- Fixed rubbing face of a spring-applied motor brake. A friction disc is pressed against it with 228 N and passes on 1.9 N m.
- Datum: the rubbing face and the brake's axis.
- Friction ring: 44 to 52.4 mm across.
- The disc's boss, 37.5 mm across, passes through the plate.
- Three spacers, 5.5 mm outside, stand on the rubbing face on a 59 mm circle at 60°, 180° and 300°. M3 countersunk screws pass through into them.
- Housing bore round it: 72 mm.
- Wires run past the brake at 0°, beyond 29 mm from the axis.
- Motor wires lie 3.6 mm behind the rubbing face; nothing may touch them.
- Runs dry and hot; rust must not bind the disc.
- Yearly need: 20,000.

Space behind the plate decides its thickness. At 2.9 mm it stays 0.7 mm off the motor's wires, provided the screw heads are sunk flush. The countersinks are 6.72 mm across and leave 1.2 mm of straight hole beneath them.

Mild steel is blanked, then ground on both faces so the friction ring bears all round. A phosphate coat, left dry, resists rust without the soft layer that zinc would put on the rubbing face.

The 40 mm bore clears the boss by 1.25 mm all round and still lies 2 mm inside the friction ring. The outside is 68 mm: this leaves 1.1 mm of metal beyond each countersink and 2 mm to the housing. One side is cut flat at 29 mm to let the wires pass.

CAD program (build123d, mm):

```python
"""Counter plate. z = 0 is the countersunk face; the rubbing face is at z = 2.9, and the brake's axis is z."""

import math
from build123d import *

CLEAR = {2: 2.4, 3: 3.4, 4: 4.5}
BRAKE_FLAT = 29  # the wires pass here
BRAKE_PCD = 59
SPACER_ANGLE = 60
COUNTER_T = 2.9
COUNTER_D, COUNTER_BORE = 68, 40
SINK_D = 6.72  # ISO 10642 M3


def polar(radius, degrees):
    return radius * math.cos(math.radians(degrees)), radius * math.sin(math.radians(degrees))


def on_circle(diameter, count, start=0):
    return [polar(diameter / 2, start + 360 * k / count) for k in range(count)]


def brake_plan(diameter):
    with BuildSketch() as plan:
        Circle(diameter / 2)
        with Locations((BRAKE_FLAT, 0)):
            Rectangle(diameter, diameter, align=(Align.MIN, Align.CENTER), mode=Mode.SUBTRACT)
    return plan.sketch


with BuildPart() as plate:
    with BuildSketch():
        add(brake_plan(COUNTER_D))
        Circle(COUNTER_BORE / 2, mode=Mode.SUBTRACT)
    extrude(amount=COUNTER_T)
    with Locations(*[Location((x, y, 0), (180, 0, 0)) for x, y in on_circle(BRAKE_PCD, 3, SPACER_ANGLE)]):
        CounterSinkHole(CLEAR[3] / 2, SINK_D / 2, counter_sink_angle=90)

result = plate.part
```
